Four light cells tell a solar tracker which way to turn, and this horizontal vane shades the lower or upper pair when the panel points too low or too high. Measure from the front face of the 2 mm plate that carries it, at the middle of the shade. The plate has two slots, 5.2 x 2.2 mm, at 11 mm to left and right. An upright vane, also 2 mm thick, stands on the middle line and reaches 21 mm out; a 2.2 mm slot runs in from its tip to 10.5 mm from the plate. The cells are 5 mm high and 4.3 mm wide. Their faces lie 7 mm out, their centres 3.85 mm to the side and 4.2 mm above or below the middle. Shade must reach a cell within 5° of tilt error, also while the panel still points 30° off sideways. It is for indoor use, 2,000 a year.

Depth decides the sensitivity. With 2 mm sheet, a cell's edge lies 4.2 - 2.5 - 1 = 0.7 mm from the vane. At 21 mm deep the vane stands 14 mm in front of the cells, so its shadow touches them at atan(0.7/14) = 2.9°, inside the 5° asked.

Width decides how far off sideways it still works. The cells reach 6 mm from the middle and the vane 16.5 mm, which covers them to about 35°. That makes it 33 mm wide.

Laser-cut plywood is opaque, stiff enough and fits the 2.2 mm slots. A slot 10.5 mm long, from the plate's side, halves the piece into the upright vane. Two 5 mm tenons go through the plate and are glued. The slot's mouth is flared by 0.4 mm and the tenons are chamfered for easy entry. The outer corners have 2.5 mm radii, since they are within reach of fingers.

The model, in FreeCAD:

```python
"""Cross vane. y runs out from the plate's front face and z through the sheet, so the middle of the shade lies at z = 1. The piece halves into the upright vane and locks it."""

import FreeCAD as App
import Part
from FreeCAD import Vector

PLY = 2
SLOT_PLAY = 0.2  # a slot is this much wider and longer than its tenon, and takes sheet of 1.8 to 2.2; wood glue fills it
SLOT = PLY + SLOT_PLAY
LEAD_IN = 0.4  # on the corners of each tenon
SHADE_DEPTH = 21
SHADE_W = 33
SHADE_R = 2.5
VANE_TENON, CROSS_TENON_AT = 5, 11


def tenon(width):
    """A tenon through one sheet, hanging from its shoulder on the x axis."""
    x = width / 2
    points = [
        Vector(-x, 0, 0),
        Vector(-x, -PLY + LEAD_IN, 0),
        Vector(-x + LEAD_IN, -PLY, 0),
        Vector(x - LEAD_IN, -PLY, 0),
        Vector(x, -PLY + LEAD_IN, 0),
        Vector(x, 0, 0),
    ]
    return Part.Face(Part.makePolygon(points + points[:1])).extrude(Vector(0, 0, PLY))


def halving(depth):
    """A slot for one sheet, rising from a flared mouth on the x axis."""
    x = SLOT / 2
    points = [
        Vector(-x - LEAD_IN, 0, 0),
        Vector(x + LEAD_IN, 0, 0),
        Vector(x, LEAD_IN, 0),
        Vector(x, depth, 0),
        Vector(-x, depth, 0),
        Vector(-x, LEAD_IN, 0),
    ]
    return Part.Face(Part.makePolygon(points + points[:1])).extrude(Vector(0, 0, PLY))


tab, slot = tenon(VANE_TENON), halving(SHADE_DEPTH / 2)
vane = Part.makeBox(SHADE_W, SHADE_DEPTH, PLY, Vector(-SHADE_W / 2, 0, 0))
corners = [
    e for e in vane.Edges
    if abs(e.CenterOfMass.y - SHADE_DEPTH) < 1e-4
    and abs(abs(e.CenterOfMass.x) - SHADE_W / 2) < 1e-4
]
vane = vane.makeFillet(SHADE_R, corners)
vane = vane.multiFuse([tab.translated(Vector(x, 0, 0)) for x in (-CROSS_TENON_AT, CROSS_TENON_AT)])
vane = vane.cut(slot).removeSplitter()

result = vane
Part.show(result)
```
